- Two people, or one with both hands, lift a 22 kg instrument by a hand-hold on each side. This is the left one.
- Datum: bench, middle plane; X rearward from the middle of the channel grid, Y to the left, Z up.
- Frame: a 12 mm aluminium plate, outer face at Y 72, with M5 threads at X 87, Z 113 and X 179, Z 117. Behind the part, an M6 screw head at X 106, Z 146 stands out to Y 78.
- Covers: they leave an opening with corners at X/Z 70.5/77, 202/90, 202/155 and 70.5/155, radius 9. The part fills it, and the covers carry no load. Round the upper front corner their outside lies within Y 110. Behind their seam, at X 112, a gutter leads spills down and ends at Z 155.5, over the part.
- Outward limit: Y 134, the edge of the instrument's foot.
- Load: half the weight, 108 N, doubled for a jerk.
- Gloved fingers; ethanol wipes; spills must not run inside.
- 150 a year.

Fingers need something to hook behind, which is an undercut, and the outside has to blend with a curved tower. Powder-printed PA12 makes both in one piece without a tool; it is then painted.

A pocket about 112 mm long opens outward. At its top, a bar some 11 mm thick hangs in front of a finger space 92 mm long and 15 mm high. The pocket is closed behind, so no spill passes through it. Most walls are 3 mm, with the space between pocket and rim left hollow and open to the inside.

The load goes straight to the frame through two 18 mm columns, each with an M5 screw and washer. The bar stands about 48 mm from the frame, so 216 N gives 5.2 N m a column. With its 5.8 mm hole, that is 5200 / 566 = 9 MPa.

The pocket's back, which ties the columns to the bar, is the weak spot, so it is 6 mm thick. IEC 61010-1 asks carrying handles to bear four times the weight, here 432 N a side. The back lies about 38 mm from the bar and then passes 216 x 38 = 8200 N mm to each column. Taken as a plate held 29 mm from the front column's axis, it sees about 2.6 x 8200 / (29 x 6²) = 20 MPa, and printed PA12 breaks at about 48. A back of 3 mm, like the other walls, would see 80 MPa and break. The added 3 mm lie on the inside, down to Y 79, and clear the frame's screw head by 1 mm.

The outline leaves 1 mm to the covers all round, and the outer face stays within Y 127. Only the bar's front end goes past the outline: from Y 110 outward it laps over the front cover's edge, by 2 mm and at the upper corner by 5.

Left open, the 1 mm gap would let a spill that runs down the cover on to the part's level top creep inside. A bead of neutral-cure silicone closes the gap across the top and down both ends once the part is fitted; it is cut to take the part off. The bead leaves 8 mm open under the covers' seam, or it would dam what their gutter drops on the top and turn it inside. There the top has a groove, 8 mm wide and from Y 108 to the outer face, that falls outward from 0.5 to 1.5 mm deep, so that this water runs out. Over the hollow in the bar it leaves 1.7 mm of the top wall.

The part in FreeCAD (millimetres):

```python
"""Left carrying handle."""

import FreeCAD as App
import Part
from FreeCAD import Vector

RIB_Y = (60, 72)
HANDLE_FACE = [(68.5, 126), (135, 122.5), (201, 102)]
HANDLE_BACK, HANDLE_FLOOR, HANDLE_WALL, HANDLE_BAR_Z = 79, 85, 3, 133  # the pocket's back, from 79 to 85, carries the bar
HANDLE_POCKET = [(78, 85), (194, 98), (194, 132), (78, 133)]
HANDLE_SCREWS = [(87, 113), (179, 117)]
HANDLE_OUTLINE = [(71.5, 78), (201, 91), (201, 154), (71.5, 154)]  # x, z
HANDLE_R = 8
HANDLE_DRAIN = [(108, 153.5), (126, 152.5), (126, 155), (108, 155)]  # y, z
DRAIN_X, DRAIN_W = 112, 8  # under the covers' seam, where the silicone bead is left open


def span(x, y, z):
    """A block between two values on each axis."""
    return Part.makeBox(x[1] - x[0], y[1] - y[0], z[1] - z[0], Vector(x[0], y[0], z[0]))


def rounded(points, radius, grow=0.0):
    """A convex, counterclockwise outline in XY with rounded corners, grown outward."""
    points = [Vector(x, y, 0) for x, y in points]
    corners = []
    for before, corner, after in zip(points[-1:] + points[:-1], points, points[1:] + points[:1]):
        a = (corner - before).normalize()
        b = (after - corner).normalize()
        n1, n2 = Vector(a.y, -a.x, 0), Vector(b.y, -b.x, 0)
        centre = corner - (n1 + n2) * (radius / (1 + n1.dot(n2)))
        middle = (n1 + n2).normalize()
        corners.append([centre + n * (radius + grow) for n in (n1, middle, n2)])
    edges = []
    for arc, following in zip(corners, corners[1:] + corners[:1]):
        edges.append(Part.Arc(*arc).toShape())
        edges.append(Part.LineSegment(arc[2], following[0]).toShape())
    return Part.Wire(edges)


def upright(wire, y):
    """Stands an XY outline up in the XZ plane at y."""
    wire.Placement = App.Placement(Vector(0, y, 0), App.Rotation(Vector(1, 0, 0), 90))
    return wire


def handle_outline(y, grow=0.0):
    return Part.Face(upright(rounded(HANDLE_OUTLINE, HANDLE_R, grow), y))


def beyond_handle_face(inset):
    front, middle, rear = ((x, y - inset) for x, y in HANDLE_FACE)
    start = Vector(front[0] - 1, front[1], 0)
    end = Vector(rear[0] + 1, rear[1], 0)
    arc = Part.Arc(start, Vector(middle[0], middle[1], 0), end).toShape()
    sides = Part.makePolygon([end, Vector(end.x, 140, 0), Vector(start.x, 140, 0), start])
    return Part.Face(Part.Wire([arc] + sides.Edges)).extrude(Vector(0, 0, 170))


def hand_room(grow):
    """The pocket, and the room for the finger tips behind its bar."""
    back = HANDLE_BACK + grow if grow else HANDLE_FLOOR  # grown, it takes in the whole thickness of the back
    mouths = []
    for y, shrink in ((back - grow, 3), (130, -0.5)):
        points = [(x + i * shrink, z + j * shrink) for (x, z), i, j in zip(HANDLE_POCKET, (0.5, -3, -3, 0.5), (1.5, 1, 0, 0))]
        mouths.append(upright(rounded(points, 4, grow), y))
    room = Part.makeLoft(mouths, True, False)
    hook = Part.Face(rounded([(84, back), (176, back), (176, 101), (135, 112), (84, 115)], 4, grow))
    hook.translate(Vector(0, 0, HANDLE_BAR_Z - 4))
    return room.fuse(hook.extrude(Vector(0, 0, 19 + 2 * grow))).removeSplitter()


front = HANDLE_FACE[0][0]

# between pocket and rim, open to the inside
hollow = handle_outline(RIB_Y[1], -HANDLE_WALL).extrude(Vector(0, 60, 0))
hollow = hollow.cut(beyond_handle_face(HANDLE_WALL))
hollow = hollow.cut(hand_room(HANDLE_WALL))

handle = handle_outline(HANDLE_BACK).extrude(Vector(0, 50, 0))
handle = handle.fuse(span((front, front + 14), (110, 132), (HANDLE_BAR_Z, HANDLE_OUTLINE[-1][1]))).removeSplitter()
handle = handle.cut(beyond_handle_face(0))
handle = handle.cut(hollow)
bosses = [Part.makeCylinder(9, HANDLE_FLOOR - RIB_Y[1], Vector(x, RIB_Y[1], z), Vector(0, 1, 0)) for x, z in HANDLE_SCREWS]
handle = handle.fuse(bosses).removeSplitter()
handle = handle.cut(hand_room(0))

# leads outward what the covers' gutter drops on the top
drain = [Vector(DRAIN_X - DRAIN_W / 2, y, z) for y, z in HANDLE_DRAIN]
handle = handle.cut(Part.Face(Part.makePolygon(drain + drain[:1])).extrude(Vector(DRAIN_W, 0, 0)))

for x, z in HANDLE_SCREWS:
    top = HANDLE_FLOOR + 6
    handle = handle.cut(Part.makeCylinder(12 / 2, 7, Vector(x, top, z), Vector(0, -1, 0)))
    handle = handle.cut(Part.makeCylinder(5.8 / 2, 20, Vector(x, top, z), Vector(0, -1, 0)))

result = handle.removeSplitter()
Part.show(result)
```
